Wanted: the arm that a cabinet lock swings behind a catch to hold the door shut. 4,000 a year.

The datum is the lock's axis, at the face against which the arm is clamped; "behind" is into the cabinet.
- Drive: 7 mm square, ending 1.7 mm behind the face. A screw with a 10.2 mm washer clamps the arm from behind and must not bottom on the drive.
- Catch: a 1 mm steel flange with its free edge 22 mm from the axis. Its rear face lies 0.1 mm in front of the datum face. Paint and scatter call for 0.6 mm between catch and arm.
- The cabinet's side wall is 31 mm from the axis.

The arm turns a quarter turn, always arriving from the same side: seen from the front, it turns anticlockwise to lock. It should draw in a door that stands slightly open. With the door pulled, the catch loads the arm with 70 N, and it must not bend. Dry rooms; it stays unpainted.

The arm is 2 mm S355, laser cut and bent in a simple press tool, then tumbled and zinc plated. At 2 mm it stands 0.3 mm past the drive's end, so the screw clamps the arm.

It is 20 mm wide and reaches 28 mm, which overlaps the catch by 6 mm and clears the wall by about 2.5 mm as its corner swings past. The worst section is beside the 7.2 mm square hole, 12.8 x 2 mm. With 70 N at the tip, 70 x 24.4 / 8.5 = 200 MPa. S355 takes that with margin, while soft sheet could bend.

A straight arm would have only 0.1 mm of play. A 10 degree joggle sets it back 0.5 mm to reach the 0.6 mm asked. The joggle starts 8 mm from the axis, outside the screw's washer.

The corner that arrives first is bent back 7 degrees over 8 mm, nearly 1 mm at its end. It slips behind the catch and draws the door in. The nose's corners are rounded to 5 mm.

The part in FreeCAD (millimetres):

```python
"""Cam."""

from math import radians, tan
import FreeCAD as App
import Part
from FreeCAD import Vector

DRIVE = 7
DRIVE_PLAY = 0.2
CAM_T, CAM_W, CAM_REACH, CAM_R = 2, 20, 28, 5
RAMP_L, RAMP_ANGLE, RAMP_SKEW, RAMP_R = 8, 7, 45, 3  # the cam's leading corner is bent back, and draws the door shut
CAM_OFFSET, JOGGLE_AT, JOGGLE_ANGLE = 0.5, 8, 10  # the cam's arm is set back to suit the keeper's depth
JOGGLE_RUN = CAM_OFFSET / tan(radians(JOGGLE_ANGLE))


def cam_outline():
    nose = Part.Arc(Vector(0, -CAM_W / 2, 0), Vector(CAM_W / 2, 0, 0), Vector(0, CAM_W / 2, 0))
    arm = Part.makePolygon([
        Vector(0, CAM_W / 2, 0),
        Vector(-CAM_REACH, CAM_W / 2, 0),
        Vector(-CAM_REACH, -CAM_W / 2, 0),
        Vector(0, -CAM_W / 2, 0),
    ])
    outline = Part.Face(Part.Wire([nose.toShape()] + arm.Edges)).extrude(Vector(0, 0, 2 * CAM_T))
    outline = outline.makeFillet(CAM_R, [
        near(outline, -CAM_REACH, -CAM_W / 2, CAM_T),
        near(outline, -CAM_REACH, CAM_W / 2, CAM_T),
    ])
    side = DRIVE + DRIVE_PLAY
    return outline.cut(Part.makeBox(side, side, 5 * CAM_T, Vector(-side / 2, -side / 2, -5 * CAM_T / 2)))


def near(shape, x, y, z):
    return min(shape.Edges, key=lambda e: e.CenterOfMass.distanceToPoint(Vector(x, y, z)))


far = 2 * CAM_W
top, knee = CAM_T + CAM_OFFSET, -JOGGLE_AT - JOGGLE_RUN

# arm with its leading corner bent up along the ramp line
slope = tan(radians(RAMP_ANGLE))
miter = CAM_T / 2 * tan(radians(RAMP_ANGLE / 2))
profile = [
    (-far, CAM_OFFSET),
    (miter, CAM_OFFSET),
    (far, CAM_OFFSET + (far - miter) * slope),
    (far, top + (far + miter) * slope),
    (-miter, top),
    (-far, top),
]
wire = Part.makePolygon([Vector(-far, y, z) for y, z in profile + profile[:1]])
ramp = Part.Face(wire).extrude(Vector(2 * far, 0, 0))
ramp = ramp.makeFillet(RAMP_R, [near(ramp, 0, 0, top)])
ramp = ramp.makeFillet(RAMP_R + CAM_T, [near(ramp, 0, 0, CAM_OFFSET)])
ramp.translate(Vector(0, CAM_R - RAMP_L, 0))
ramp.rotate(Vector(0, 0, 0), Vector(0, 0, 1), RAMP_SKEW)
ramp.translate(Vector(CAM_R - CAM_REACH, CAM_W / 2 - CAM_R, 0))
ramp = ramp.common(Part.makeBox(far, far, far, Vector(knee - CAM_T - far, -far / 2, -far / 2)))

# hub and joggle
miter = CAM_T / 2 * tan(radians(JOGGLE_ANGLE / 2))
profile = [
    (CAM_W, 0),
    (CAM_W, CAM_T),
    (-JOGGLE_AT + miter, CAM_T),
    (knee + miter, top),
    (knee - CAM_T, top),
    (knee - CAM_T, CAM_OFFSET),
    (knee - miter, CAM_OFFSET),
    (-JOGGLE_AT - miter, 0),
]
wire = Part.makePolygon([Vector(x, -CAM_W / 2, z) for x, z in profile + profile[:1]])
joggle = Part.Face(wire).extrude(Vector(0, CAM_W, 0))
joggle = joggle.makeFillet(RAMP_R, [near(joggle, -JOGGLE_AT, 0, CAM_T), near(joggle, knee, 0, CAM_OFFSET)])
joggle = joggle.makeFillet(RAMP_R + CAM_T, [near(joggle, -JOGGLE_AT, 0, 0), near(joggle, knee, 0, top)])

result = ramp.fuse(joggle).removeSplitter().common(cam_outline()).removeSplitter()
Part.show(result)
```
